Beside each arc chamber of a contactor, a plate spreads a coil's magnetic field over the arc and holds the removable chamber. Datum: the coil's screw axis, with x up the panel and z out from it; y is measured from the pole's middle.

- The chamber is 40 mm wide and slides between this plate and its opposite.
- The coil's core ends at y = 20.3; an M6 screw clamps it.
- On one of the two poles, a copper bar feeds the coil on this side. It ends at z 3, between x −32 and −16, with its outer face at y 19. If the plate touched it, the coil would be shorted.
- The arc starts near x −40, z 42.
- A live copper horn offers a face square to x at x 35. An M4 screw comes through it at z −37, y 6, and must also bond the plate electrically.
- The chamber's screw nearest the panel, at x 68, z −46, has 10 mm washers. They must be held against pulling outward, but released by moving 18 mm up and 2 mm inward.
- A spring clip is fixed outside by 3 mm countersunk rivets at x −22.4, z 48.5 and x −13.8, z 53.5.
- 3,000 a year.

Carrying the field calls for a magnetic sheet: DC01, 2.5 mm thick, laser-cut, bent and zinc-plated. Its inner face lies 20.3 mm from the pole's middle, so the chamber has 0.3 mm of play each side. From the core the plate reaches down and outward over the place where the arc starts. Its edge toward the panel is cut back, and clears the coil's bar by 1.6 mm.

A tab bent inward lies on the horn. Its tapped M4 hole both fixes the plate and bonds it to the pole; 2.5 mm holds about three and a half threads. A second, smaller tab is bent inward near the lower edge.

At the upper end a hook lies over the chamber's washers. Its edge slopes 12°, so a pull outward also presses the washers down into the hook. To leave upward they need dip less than 0.4 mm toward the panel, because the tip is rounded almost back to them; the same rounding leads them back in. The rivet holes are countersunk on the inside, where raised heads would catch the sliding chamber. They are drilled, and the M4 hole tapped, after bending.

The model, in CadQuery:

```python
"""Front pole plate.

x is up the panel and z out from it, but the coil's screw axis lies at x 168, z 126.
y is 0 at the pole's middle, and the plate is on the -y side. The chute is the arc chamber.
"""

from math import cos, radians, sin, tan
import cadquery as cq

SIDES = (-1, 1)
BLOW = (168, 126)
HORN_T = 5
HORN_END = 208
CHUTE_HALF = 20
CHUTE_SCREWS = ((111, 256), (235, 256), (236, 80))
POLE_T, POLE_IN = 2.5, CHUTE_HALF + 0.3
POLE_OUT = POLE_IN + POLE_T
TAB_Y = 6
TAB_Z = 89
TAB_H = 18
CATCH_R, CATCH_SLOPE = 5.3, 12  # the plates' hooks lie on the washers of the chute's screw nearest the panel
CATCH_LEAD = 7  # their tips are one radius, which leads the washers in
CLIP_AT = (139.5, 171)
CLIP_ANGLE = 30
RIVETS = (7, 17)


def toward(p, angle, length):
    return p[0] + length * cos(radians(angle)), p[1] + length * sin(radians(angle))


def outline(work, *points):
    """Draws a closed polygon through (x, y) or (x, y, corner radius)."""
    p = [cq.Vector(*q[:2]) for q in points]
    for i, q in enumerate(points):
        start = end = p[i]
        if len(q) > 2:
            a, b = (p[i - 1] - p[i]).normalized(), (p[(i + 1) % len(p)] - p[i]).normalized()
            half = a.getAngle(b) / 2
            start, end = p[i] + a * (q[2] / tan(half)), p[i] + b * (q[2] / tan(half))
        work = work.lineTo(start.x, start.y) if i else work.moveTo(start.x, start.y)
        if len(q) > 2:
            middle = p[i] + (a + b).normalized() * (q[2] / sin(half) - q[2])
            work = work.threePointArc((middle.x, middle.y), (end.x, end.y))
    return work.close()


def bent(work, t, r, *points):
    """Draws the section of a strip along its middle line; r is the inside radius."""
    p, rims = [cq.Vector(*q) for q in points], ([], [])
    ways = [(b - a).normalized() for a, b in zip(p, p[1:])]
    for at, a, b in zip(p, ways[:1] + ways, ways + ways[-1:]):
        turn = a.cross(b).z
        for s, rim in zip(SIDES, rims):
            corner = at + cq.Vector(0, 0, 1).cross(a + b) * (s * t / 2 / (1 + a.dot(b)))
            rim.append((corner.x, corner.y) + ((r + t * (s * turn < 0),) if abs(turn) > 1e-6 else ()))
    return outline(work, *rims[0], *rims[1][::-1])


t, x, y = POLE_T, HORN_END - HORN_T - POLE_T / 2, -POLE_IN - POLE_T / 2
catch = toward(CHUTE_SCREWS[2], 90 - CATCH_SLOPE, CATCH_R)
throat, mouth = [(u, catch[1] - (u - catch[0]) * tan(radians(CATCH_SLOPE))) for u in (226, 246)]

plate = outline(
    cq.Workplane("XZ").workplane(offset=POLE_IN),
    (111, 193, 9), (138, 149), (146, 149, 3), (146, 142, 3), (141, 142), (141, 131), (152, 131), (182, 80, 10),
    (195, 80), (195, 98), (191, 98, 3), (191, 136, 6), (225, 136, 4), (*throat, 3), (*mouth, CATCH_LEAD),
    (246, 169, 20), (175, 169, 18), (146, 213, 11),
).extrude(t)

# this tab sets the plate on the horn, and bonds it to the pole
tab = bent(
    cq.Workplane("XY").workplane(offset=TAB_Z - TAB_H / 2), t, t, (193, y), (x, y), (x, 4.5 - TAB_Y)
).extrude(TAB_H)
tab_hole = cq.Workplane("YZ", origin=(x + t / 2, -TAB_Y, TAB_Z)).circle(4 / 2).extrude(-t)

flap = bent(
    cq.Workplane("XY").workplane(offset=131), t, t, (143, y), (137, y), toward((137, y), 140, 12)
).extrude(11)
blow_hole = cq.Workplane("XZ", origin=(BLOW[0], -POLE_OUT, BLOW[1])).circle(6.6 / 2).extrude(-t)

clip = cq.Plane(
    origin=(CLIP_AT[0], -POLE_IN, CLIP_AT[1]),
    xDir=(cos(radians(CLIP_ANGLE)), 0, sin(radians(CLIP_ANGLE))),
    normal=(0, 1, 0),
)

result = (
    plate.union(tab)
    .cut(tab_hole)
    .union(flap)
    .cut(blow_hole)
    .copyWorkplane(cq.Workplane(clip))
    .pushPoints([(u, 0) for u in RIVETS])
    .cskHole(2 * 1.55, 2 * 2.6, 90)
)
```
